Design the blade of a three-bladed exhaust fan propeller that turns at 473 rpm in a 1,471 mm barrel and moves air through it at 6.5 m/s; 6,000 are made a year, for damp air with ammonia. It bolts to the upstream face of a flat steel arm that ends 500 mm from the axis, is tilted 32° to the plane of rotation and has its bent edge 63 mm behind the axis. Along the arm from the axis, and across it from its bent edge toward the trailing side, the M8 holes are at (125, 26), (125, 56), (300, 36) and (480, 28) mm; thrust is about 50 N a blade, and the barrel may be several millimetres out of round.

The air meets the blade at about 28° at 250 mm radius, where the blade moves at 12 m/s, and at 10° at the tip, where it moves at 36 m/s. The blade must flatten outward, yet stay flat where it lies on the arm.

One roll does both. The sheet is curved to a 400 mm radius from a line skewed 12° to the arm. Near the root almost nothing lies beyond that line, and at the tip most of the width does. The chord falls from about 30° at 250 mm to about 17° at the tip.

Galvanised sheet of 2 mm gives a blade of about 2.6 kg, so it pulls outward with 2.6 × 0.43 × 49.5² = 2.7 kN, or about 680 N a bolt if they shared it evenly. But the pull passes about 80 mm to the leading side of the bolts. That turns the blade on them with 2.7 kN × 0.08 m = 220 N m and puts some 550 N across the outermost, which so carries about 0.9 kN. An M8 bolt of class 8.8 clamps with about 16 kN, and at a friction of 0.14 that holds 2.2 kN. The tip is cut to a 724 mm radius, 11.5 mm from the barrel, and the corners are rounded to 25 mm.

At 6,000 a year a blanking tool that also pierces the holes pays.

The model, in FreeCAD:

```python
"""Blade, as it stands on the propeller: origin on the fan's axis, X along the arm, Y toward the leading edge, Z downstream."""

from math import cos, radians, sin, sqrt

import FreeCAD as App
import Part
from FreeCAD import Vector

M8_HOLE = 9
PROP_D = 1448
SPIDER_T = 6
SPIDER_BEND = 14
SPIDER_IN = 52
ROOT_PITCH = 32
ARM_TO = 500
BLADE_T, BLADE_CAMBER, BLADE_SKEW, BLADE_CORNER = 2, 400, 12, 25
BLADE_PLAN = ((100, 5), (400, 110), (130, -130), (400, -155), (100, -135))  # leading edge, tip's two sides, trailing edge
BLADE_BOLTS = ((125, -26), (125, -56), (300, -36), (480, -28))

X, Z = Vector(1, 0, 0), Vector(0, 0, 1)

ARM = App.Placement(Vector(0, -SPIDER_IN, SPIDER_T + SPIDER_BEND), App.Rotation(X, -ROOT_PITCH)) * App.Placement(Vector(0, 0, -SPIDER_BEND - SPIDER_T), App.Rotation())  # the arm's upstream face, which the blade lies on: y = 0 is its bent edge, and minus y the trailing side
CAMBER = ARM * App.Placement(Vector(ARM_TO, 0, -BLADE_T), App.Rotation(Z, -BLADE_SKEW))  # the roll starts on this place's x axis; its skew twists the blade


def blade_skin():
    """The blade's upstream face: flat along the arm, rolled toward the leading edge from root to tip."""
    root_lead, lead, tip, trail, root_trail = BLADE_PLAN
    ends = [(sqrt((PROP_D / 2) ** 2 - y * y), y) for y in tip]

    def at(point):
        return Vector(point[0], point[1], -PROP_D / 2)

    outline = Part.Wire([
        Part.Arc(at(root_lead), at(lead), at(ends[0])).toShape(),
        Part.Arc(at(ends[0]), at((PROP_D / 2, 0)), at(ends[1])).toShape(),
        Part.Arc(at(ends[1]), at(trail), at(root_trail)).toShape(),
        Part.LineSegment(at(root_trail), at(root_lead)).toShape(),
    ])
    plan = Part.Face(outline).extrude(Vector(0, 0, PROP_D))
    corners = [edge for edge in plan.Edges if edge.BoundBox.ZLength > PROP_D / 2]
    plan = plan.makeFillet(BLADE_CORNER, corners)

    # a block whose top is the camber
    middle, end = [
        Vector(-PROP_D / 2, BLADE_CAMBER * sin(radians(a)), BLADE_CAMBER * (1 - cos(radians(a)))) for a in (30, 60)
    ]
    start = Vector(-PROP_D / 2, 0, 0)
    roll = Part.Arc(start, middle, end).toShape()
    sides = Part.makePolygon([
        end,
        Vector(-PROP_D / 2, end.y, -BLADE_CAMBER),
        Vector(-PROP_D / 2, -PROP_D / 4, -BLADE_CAMBER),
        Vector(-PROP_D / 2, -PROP_D / 4, 0),
        start,
    ])
    camber = Part.Face(Part.Wire([roll] + sides.Edges)).extrude(Vector(PROP_D, 0, 0))

    flat = [f for f in camber.Faces if isinstance(f.Surface, Part.Plane) and f.normalAt(0, 0).z > 0.99][0]
    rolled = [f for f in camber.Faces if isinstance(f.Surface, Part.Cylinder)][0]
    skin = []
    for sheet in (flat, rolled):
        sheet.Placement = CAMBER
        skin.append(sheet.common(plan).Faces[0])
    return skin


flat, rolled = blade_skin()
blade = flat.extrude(CAMBER.Rotation.multVec(Vector(0, 0, BLADE_T)))
blade = blade.fuse(rolled.makeOffsetShape(BLADE_T, 1e-5, fill=True))

bolts = [
    Part.makeCylinder(M8_HOLE / 2, 6, ARM.multVec(Vector(x, y, -3)), ARM.Rotation.multVec(Z))
    for x, y in BLADE_BOLTS
]

result = blade.cut(bolts)
Part.show(result)
```
